Please design the frame and grip of a hand-held repeating pipette. Heights are from the foot's underside.
- **Tip:** its flange, 23.5 × 4 mm, slides in from the front and rests at 4.5 mm, with a hold-down spring above it, up to 10.5 mm.
- **Carriage:** 18.3 × 23.8 mm, travels 50.5 mm below 99 mm, with a 9 mm lever in front. The lever's two heels, 20.2 mm across, may pass up inside only while it is latched. A sprung 3 mm ball in the carriage rubs along the back.
- **Dosing sleeve:** 19.2 mm across, turns on a face at 101.5 mm, with a 6 mm spindle reaching down to 97 mm.
- **Rack:** 12.7 × 2.2 mm, passes that face 11.4 to 13.6 mm in front of the axis; its teeth reach in to 10.4 mm.
- **Thumb slider:** joins the rack through the front, between 93 and 153 mm.
- **Cap:** 37 × 43.5 mm, seats at 163 mm.
- **Volume wheel's detent:** a 3 mm ball on a 2.8 mm spring, 14.7 mm behind the axis; the ball's centre is at 164.4 mm, the spring's foot at 157.3 mm.
- **Dose chart:** a 0.2 mm label, 35.5 mm high, let into the back of the grip and centred at 32.5 mm.

The piston loads the flange with 31 N downward; the thumb presses 40 N on top while a finger holds the back. Isopropanol wipes. 15,000 a year.

At 15,000 a year, a one-piece ABS moulding can carry all the guides. A shelf from 99 to 101.5 mm carries the sleeve and divides the inside, so one core draws toward the foot and one toward the head, each with 0.5° of draft on the main walls; the carriage's guides stay straight. The grip is 25 mm wide, with side walls of about 2 to 3 mm, and 1.5 mm at the thinnest, where the finger grooves pass the way for the lever's heels.

The flange's groove is an undercut, formed from the front and through two windows in each side of the foot. The ledge opening is 21 mm wide, so the flange bears on about 1.2 mm a side. A rail down the back guides the carriage.

The slots for lever and slider are 11 mm wide, and the rack runs in a pocket through the shelf. The head flares backward into a hollow finger hook, which takes the thumb's reaction. Sixteen shallow grooves give the fingers hold. The cap's groove is about 0.25 mm deep, so it strips off the core.

CAD program (FreeCAD, mm):

```python
"""Body."""

import math
import FreeCAD as App
import Part
from FreeCAD import Vector

DRAFT = 0.5
SLOPE = math.tan(math.radians(DRAFT))
PLAY, RUN = 0.15, 0.2
GRIP = (12.5, 17, 6, 14, 12.5)
FOOT = (15.5, 17, 6, 17.5, 15.5)
HEAD = (21, 22, 20, 28.5, 11.5)
CAP_BASE = (18.5, 18.5, 18, 25, 9)
LOWER_BORE = (10.5, 14.6, 3.9, 11.5, 10.5)
CARRIAGE = (9.15, 13.6, 2.6, 10.2, 9.15)
UPPER_BORE = (9.95, 13.75, 3.45, 11.3, 9.95)
HEAD_ROOM = {158: (11.7, 15, 7, 15, 10.5), 161: (15, 16, 13.5, 19, 10), 163: (16.5, 16.2, 15.9, 23, 8.5)}
FOOT_TOP, FLARE_Z, HEAD_Z, BODY_TOP = 13.5, 148, 161, 165
BACK_LEAN = 0.65  # the grip deepens toward the foot
CUT_Y, CUT_Z, CUT_RISE = -6.5, 32.5, 6.5
LEDGE_Z, GROOVE_TOP, GROOVE_R, WINDOWS = 4.5, 10.5, 11.9, ((-3.5, 3.5), (8, 14))
GROOVE_Y, MOUTH_HALF, CATCH_X, CATCH_H = -0.2, 13.4, 12.3, 1.5
SLOT_W, LEVER_SLOT_TOP, SLIDER_SLOT = 11, 73, (93, 153)
GRIP_GROOVES, GRIP_GROOVE_Z, GRIP_GROOVE_PITCH, GRIP_GROOVE_RUN = 16, 58, 6.1, 2.5
CHART_Z, CHART_H, CHART_T = 32.5, 35.5, 0.2
SHELF_Z, SHELF_TOP, SHELF_FILLET = 99, 101.5, 1.3
RAIL_W, RAIL_Y = 2.4, CARRIAGE[3] + PLAY
LAND_X, LAND_Y, LAND_Z, HEEL_WAY = CARRIAGE[0] + PLAY, 0.8, 24.7, (10.3, 4.2, 78)
CAP_SEAT = 163
CAP_BEAD = {CAP_SEAT: -0.1, 163.6: 0.25, 163.9: 0.25, 164.1: 0, BODY_TOP: 0}
WHEEL_Z = 165.4
SPINDLE_D = 6
BALL_SPRING = (0.4, 2.8, 7, 7.2, 6)
BALL_D = 3
BALL_BORE = 3.15
DIMPLE = 0.5
DETENT_R = 14.7
BALL_SEAT = BALL_SPRING[4] + math.sqrt(BALL_D**2 - (BALL_SPRING[1] - 2 * BALL_SPRING[0]) ** 2) / 2
DETENT_Z = WHEEL_Z + DIMPLE - BALL_D / 2
RACK_W = 13
RACK_BACK = -13.6
RACK_FACE = -11.4
RACK_WAY = (RACK_BACK - 0.1, RACK_FACE + PLAY)
TOOTH_TIP = -10.4
CREST_Y = -1.5
FORK_HALF = 9
VESTIGE_W = 2


def grown(size, by):
    return tuple(v + by for v in size)


def flipped(v):
    return Vector(-v.x, v.y, v.z)


def outline(size, z=0):
    """Two front corners and a round back, joined by tangents."""
    half, front, corner, back, back_r = size
    a, b = Vector(half - corner, corner - front, z), Vector(0, back - back_r, z)
    turn = math.atan2((b - a).y, (b - a).x) - math.acos((corner - back_r) / (b - a).Length)
    out = Vector(math.cos(turn), math.sin(turn), 0)
    p, q = a + out * corner, b + out * back_r
    start = Vector(a.x, -front, z)
    mid_turn = (turn - math.pi / 2) / 2
    mid = a + Vector(math.cos(mid_turn), math.sin(mid_turn), 0) * corner
    curves = [
        Part.LineSegment(flipped(start), start),
        Part.Arc(start, mid, p),
        Part.LineSegment(p, q),
        Part.Arc(q, Vector(0, back, z), flipped(q)),
        Part.LineSegment(flipped(q), flipped(p)),
        Part.Arc(flipped(p), flipped(mid), flipped(start)),
    ]
    return Part.Wire([c.toShape() for c in curves])


def block(x, y, z):
    """A box between limits; a single number is a width about the axis."""
    spans = [sorted(v) if isinstance(v, tuple) else (-v / 2, v / 2) for v in (x, y, z)]
    return Part.makeBox(*(b - a for a, b in spans), Vector(*(a for a, b in spans)))


def prism(points, half):
    """A profile of (y, z) points, extruded to both sides of the YZ plane."""
    corners = [Vector(-half, y, z) for y, z in points]
    return Part.Face(Part.makePolygon(corners + corners[:1])).extrude(Vector(2 * half, 0, 0))


def edges_at(shape, *heights):
    """The edges centred at one of the heights."""
    return [e for e in shape.Edges if any(abs(e.CenterOfMass.z - z) < 0.01 for z in heights)]


def grip_back(z):
    """The centre of the grip's round back at a height, leaning as the back does."""
    lean = App.Placement(Vector(0, GRIP[3] - GRIP[4], FLARE_Z), App.Rotation(Vector(1, 0, 0), BACK_LEAN))
    return lean * App.Placement(Vector(0, 0, z - FLARE_Z), App.Rotation())


def make_chart(thickness=CHART_T, margin=0):
    r = GRIP[4] - CHART_T
    base = Vector(0, 0, -CHART_H)
    chart = Part.makeCylinder(r + thickness, 2 * CHART_H, base).cut(Part.makeCylinder(r, 2 * CHART_H, base))
    chart = chart.rotated(Vector(0, 0, 0), Vector(0, 0, 1), -90)
    window = block(4 * r, (-margin, 2 * r + margin), CHART_H + 2 * margin)
    window = window.makeFillet(1.5, [e for e in window.Edges if e.BoundBox.XLength > r])
    return chart.common(window)


def lower_room():
    """The carriage's way, with straight guides on all four sides"""
    front = SHELF_Z * SLOPE - LOWER_BORE[1]
    room = Part.makeLoft([outline(LOWER_BORE), outline(grown(LOWER_BORE, -SHELF_Z * SLOPE), SHELF_Z)], True, True)
    room = room.makeFillet(SHELF_FILLET, edges_at(room, SHELF_Z))
    ways = [block(RACK_W, RACK_WAY, (SHELF_Z - SHELF_FILLET, SHELF_Z))]
    guides = []
    for s in (1, -1):
        # The lever's heels pass behind the side lands only when it is latched
        ways.append(block((s * FORK_HALF, s * HEEL_WAY[0]), (LAND_Y, HEEL_WAY[1]), (0, HEEL_WAY[2])))
        guides.append(block((s * SLOT_W / 2, s * RACK_W / 2), (-GRIP[1], front), (CUT_Z, SHELF_Z)))
    # Side lands; one is parted where the carriage's gate runs
    for s, span in ((-1, (CUT_Y, LAND_Y)), (1, (CUT_Y, CREST_Y - VESTIGE_W / 2)), (1, (CREST_Y + VESTIGE_W / 2, LAND_Y))):
        guides.append(block((s * LAND_X, s * GRIP[0]), span, (LAND_Z, SHELF_Z)))
    # Back rail: the drag ball's track, and the rear seat of the tip's flange
    rail = [(LOWER_BORE[3] + RUN, 0), (RAIL_Y, 3), (RAIL_Y, SHELF_Z), (LOWER_BORE[3] + RUN, SHELF_Z)]
    guides.append(prism(rail, RAIL_W / 2))
    return room.fuse(ways).cut(guides)


def upper_room():
    """The cam sleeve's room, the hollow hook and the cap's seat, with the holes through the shelf"""
    bore_top = SLIDER_SLOT[1] + 1
    sections = [outline(UPPER_BORE, SHELF_TOP), outline(grown(UPPER_BORE, (bore_top - SHELF_TOP) * SLOPE), bore_top)]
    sections += [outline(size, z) for z, size in HEAD_ROOM.items()]
    room = Part.makeLoft(sections, True, True)
    room = room.makeFillet(SHELF_FILLET, edges_at(room, SHELF_TOP))
    seat = Part.makeLoft([outline(grown(CAP_BASE, bead - 0.02), z) for z, bead in CAP_BEAD.items()], True, True)
    post = Part.makeCone(2.85, 2.7, BODY_TOP - SLIDER_SLOT[1], Vector(0, DETENT_R, SLIDER_SLOT[1]))
    return room.fuse(seat).cut(post).fuse([
        Part.makeCylinder(BALL_BORE / 2, BODY_TOP - DETENT_Z + BALL_SEAT, Vector(0, DETENT_R, DETENT_Z - BALL_SEAT)),
        Part.makeCylinder(SPINDLE_D / 2 + 0.1, SHELF_TOP - SHELF_Z, Vector(0, 0, SHELF_Z)),
        block(RACK_W, RACK_WAY, (SHELF_Z, SHELF_TOP + SHELF_FILLET)),
        block(SLOT_W - 0.2, (RACK_FACE, TOOTH_TIP + 0.8), (SHELF_Z, SHELF_TOP)),
    ])


def front_openings():
    """The cut-away, both slots and the groove for the tip's flange."""
    far = -2 * GRIP[1]
    cut = prism([(CUT_Y, 0), (CUT_Y, CUT_Z), (-GRIP[1], CUT_Z + CUT_RISE), (far, CUT_Z + CUT_RISE + 1), (far, 0)], HEAD[0])
    openings = [block(SLOT_W, (far, RACK_BACK), span) for span in ((CUT_Z, LEVER_SLOT_TOP), SLIDER_SLOT)]
    side = [Vector(MOUTH_HALF, CUT_Y, LEDGE_Z), Vector(CATCH_X, WINDOWS[0][0] - 0.5, LEDGE_Z), Vector(CATCH_X, 0, LEDGE_Z)]
    points = side + [flipped(v) for v in reversed(side)]
    openings.append(Part.Face(Part.makePolygon(points + points[:1])).extrude(Vector(0, 0, GROOVE_TOP - LEDGE_Z)))
    openings.append(Part.makeCylinder(GROOVE_R, GROOVE_TOP - LEDGE_Z, Vector(0, GROOVE_Y, LEDGE_Z)))
    # The mouth lets the spring in; its side tabs snap past a low catch on each side
    openings.append(block(2 * MOUTH_HALF, (CUT_Y, 0), (LEDGE_Z + CATCH_H, GROOVE_TOP)))
    return cut.fuse(openings)


r, low = GRIP[4] + 0.3, FOOT_TOP - 3
bend = Part.makeTorus(r, 0.8, Vector(0, 0, 0), Vector(0, 0, 1), 0, 360, 180)
leg = Part.makeCylinder(0.8, GRIP_GROOVE_RUN, Vector(r, -GRIP_GROOVE_RUN, 0), Vector(0, 1, 0))
groove = bend.fuse([leg, leg.mirror(Vector(0, 0, 0), Vector(1, 0, 0))])

# Foot, head and grip
foot = Part.Face(outline(FOOT)).extrude(Vector(0, 0, FOOT_TOP))
foot = foot.makeFillet(2, edges_at(foot, FOOT_TOP))
head = Part.Face(outline(HEAD, HEAD_Z)).extrude(Vector(0, 0, BODY_TOP - HEAD_Z))
head = head.makeFillet(0.8, edges_at(head, HEAD_Z, BODY_TOP))
grip = Part.makeLoft(
    [outline((*GRIP[:3], grip_back(z).Base.y + GRIP[4], GRIP[4]), z) for z in (low, CUT_Z + CUT_RISE + 1, FLARE_Z)],
    True, True)
# Flare under the head, widest at the hook
sections = []
for angle in range(0, 81, 10):
    rise = math.sin(math.radians(angle)) / math.sin(math.radians(80))
    spread = (1 - math.cos(math.radians(angle))) / (1 - math.cos(math.radians(80)))
    size = [a + (b - a) * t for a, b, t in zip(GRIP, grown(HEAD, -1), [spread**2] * 3 + [spread, spread**2])]
    sections.append(outline(size, FLARE_Z + (HEAD_Z - FLARE_Z) * rise))
flare = Part.makeLoft(sections, True, False, False, 8)
body = foot.fuse(grip).fuse(flare).fuse(head)

body = body.cut([groove.translated(grip_back(GRIP_GROOVE_Z + i * GRIP_GROOVE_PITCH).Base) for i in range(GRIP_GROOVES)])
chart = make_chart(1, 0.2).transformed(grip_back(CHART_Z).toMatrix())
for hollow in (chart, lower_room(), upper_room(), front_openings()):
    body = body.cut(hollow)

# Two windows in each side of the foot; the front pair starts 11.2 mm out, so that its draft hardly lowers the flange's ledge
for (start, end), x in zip(WINDOWS, (11.2, 0)):
    for s in (1, -1):
        ends = []
        for run in (0, FOOT[0]):
            by = run * SLOPE
            y0, y1, z0, z1 = start - by, end + by, LEDGE_Z - by, GROOVE_TOP + by
            corners = [Vector(s * (x + run), y, z) for y, z in ((y0, z0), (y1, z0), (y1, z1), (y0, z1), (y0, z0))]
            ends.append(Part.makePolygon(corners))
        body = body.cut(Part.makeLoft(ends, True, True))

result = body.removeSplitter()
Part.show(result)
```
